The liquid tank of a spraying drone drains through a hole in its lowest face. This part gives the hole a thread for a removable outlet. Heights are in mm below that face.

- Tank: polyethylene, 3 thick, with a 30 mm hole in a flat at least 70 across.
- Outlet: a nut with an M44 x 2 internal thread draws the flange of a spout, 41 across, against a gasket, 43 outside and 35 inside, on this part's end. Tightened, the nut reaches 9.4 up past that end, and it is 54 across.
- Room: a cross tube lies 47 below the tank. Nut and spout reach 22.6 below this part's end, and must drop another 9.4 to come off.
- Flow: 4 L/min, at a few hundredths of a bar.
- The joint with the tank must never leak pesticide, and bears the nut's 2 N m.
- 300 a year.

A joint that must never leak is best welded, so the neck is HDPE like the tank and is spun onto it. A 29.8 mm foot centres it in the 30 mm hole, and a flange 52 mm across and 2 mm thick gives the weld its area.

The room below sets the length: 47 - 22.6 - 9.4 leaves 15 mm, and the neck takes 14. The nut then stops 2.6 mm short of the flange, so it always tightens on the gasket.

The M44 x 2 thread covers the last 9 mm. Above it a relief 41 mm across and 3 mm long lets the threading tool run out. The 24 mm bore passes 4 L/min with hardly any loss and leaves a broad end face, on which the spout's flange squeezes the gasket over a ring 3 mm wide.

At 300 a year it is turned and threaded from polyethylene bar.

The part in build123d (millimetres):

```python
"""Outlet neck."""

import math
from build123d import *

TANK_WALL = 3
OUTLET_HOLE = 30
OUTLET_D = 44
OUTLET_L = 14
OUTLET_BORE = 24
X = Vector(1, 0, 0)
Y = Vector(0, 1, 0)
SIDE = Plane((0, 0, 0), x_dir=X, z_dir=-Y)  # sketches in x and z


def outline(corners):
    """A sketch through corners (u, v), or (u, v, radius) where one is rounded."""
    points, spans = [Vector(*c[:2]) for c in corners], []
    for k, (p, c) in enumerate(zip(points, corners)):
        if len(c) < 3:
            spans.append((p,))
            continue
        a, b = (points[k - 1] - p).normalized(), (points[(k + 1) % len(points)] - p).normalized()
        half = math.acos(a.dot(b)) / 2
        leg = c[2] / math.tan(half)
        spans.append((p + a * leg, p + (a + b).normalized() * (c[2] / math.sin(half) - c[2]), p + b * leg))
    edges = []
    for span, after in zip(spans, spans[1:] + spans[:1]):
        if len(span) == 3:
            edges.append(Edge.make_three_point_arc(*span))
        if (after[0] - span[-1]).length > 1e-6:
            edges.append(Edge.make_line(span[-1], after[0]))
    face = Face(Wire(edges))
    return face if face.normal_at().Z > 0 else -face


def disc(d, u=0, v=0):
    return Face(Wire.make_circle(d / 2, Plane((u, v, 0))))


def prism(sketch, start, end, plane=Plane.XY, mode=Mode.ADD):
    """Extrudes a sketch between two offsets from its plane."""
    return extrude(plane.offset(start) * sketch, end - start, dir=plane.z_dir, mode=mode)


def turned(profile, plane=Plane.XY, mode=Mode.ADD):
    """Revolves corners (r, z) about the plane's normal."""
    return revolve(plane.location * SIDE.location * outline(profile), Axis(plane.origin, plane.z_dir), mode=mode)


OUTLET_FLANGE, OUTLET_RELIEF = (52, 2), (41, 3)
OUTLET_NECK = [(OUTLET_D / 2 - 1, -OUTLET_L), (OUTLET_D / 2, 1 - OUTLET_L), (OUTLET_D / 2, -OUTLET_FLANGE[1]), (OUTLET_FLANGE[0] / 2, -OUTLET_FLANGE[1]), (OUTLET_FLANGE[0] / 2, 0)]
OUTLET_NECK_FOOT = [(OUTLET_HOLE / 2 - 0.1, TANK_WALL), (OUTLET_HOLE / 2 - 0.1, 0), OUTLET_NECK[-1]]

with BuildPart() as neck:
    turned([(OUTLET_BORE / 2, -OUTLET_L), *OUTLET_NECK, *OUTLET_NECK_FOOT[1::-1], (OUTLET_BORE / 2, TANK_WALL)])
    prism(disc(OUTLET_D + 2) - disc(OUTLET_RELIEF[0]), -OUTLET_FLANGE[1] - OUTLET_RELIEF[1], -OUTLET_FLANGE[1], mode=Mode.SUBTRACT)

result = neck.part
```
